- Keeps rain and dust out where a metal tongue leaves the body of a drone rated IP54.
- The tongue is 41 mm wide and 16 mm high. Its outer end is no larger than that section.
- It passes centrally through an opening of 43.8 × 18.8 mm in a nylon wall 1.6 mm thick.
- The wall is in two shells that meet at the tongue's mid-height. They close on it from above and below, after the seal is in place.
- Nothing moves in use, but the gap varies a little with the shells.
- 200 a year.

The gap is 1.4 mm all round, and two separate shells close on it, so the seal must be soft and a little too big. I cut a closed ring from 3 mm closed-cell foam. A ring has no joint to leak, and it can slide over the tongue's free end.

Its hole is 41 × 16 mm, the tongue's own size. The rim is 2.1 mm wide, so the shells squeeze it by a third, to 1.4 mm. That leaves it pressing where the gap runs slightly wide. Outside it measures 45.2 × 20.2 mm, with 1 mm corners. The 3 mm thickness is nearly twice that of the wall, so the ring needn't be placed exactly. A laser cuts the outline from sheet without a die.

The model, in OpenSCAD:

```openscad
// Tongue seal.

$fn = 96;

THICK_FOAM = 3;
FOAM_LEFT = 2 / 3;
COLLAR_GAP = 1.4;
TONGUE_H = 16;
TONGUE_Y = [-32, 9];
CORNER_R = 1;
eps = 0.01;

width = TONGUE_Y[1] - TONGUE_Y[0];
wall = COLLAR_GAP / FOAM_LEFT;

module rounded_rectangle(size, r) {
    offset(r = r)
        square([size[0] - 2 * r, size[1] - 2 * r], center = true);
}

module seal() {
    difference() {
        linear_extrude(height = THICK_FOAM)
            rounded_rectangle([width + 2 * wall, TONGUE_H + 2 * wall], CORNER_R);
        translate([0, 0, -eps])
            linear_extrude(height = THICK_FOAM + 2 * eps)
                square([width, TONGUE_H], center = true);
    }
}

seal();
```
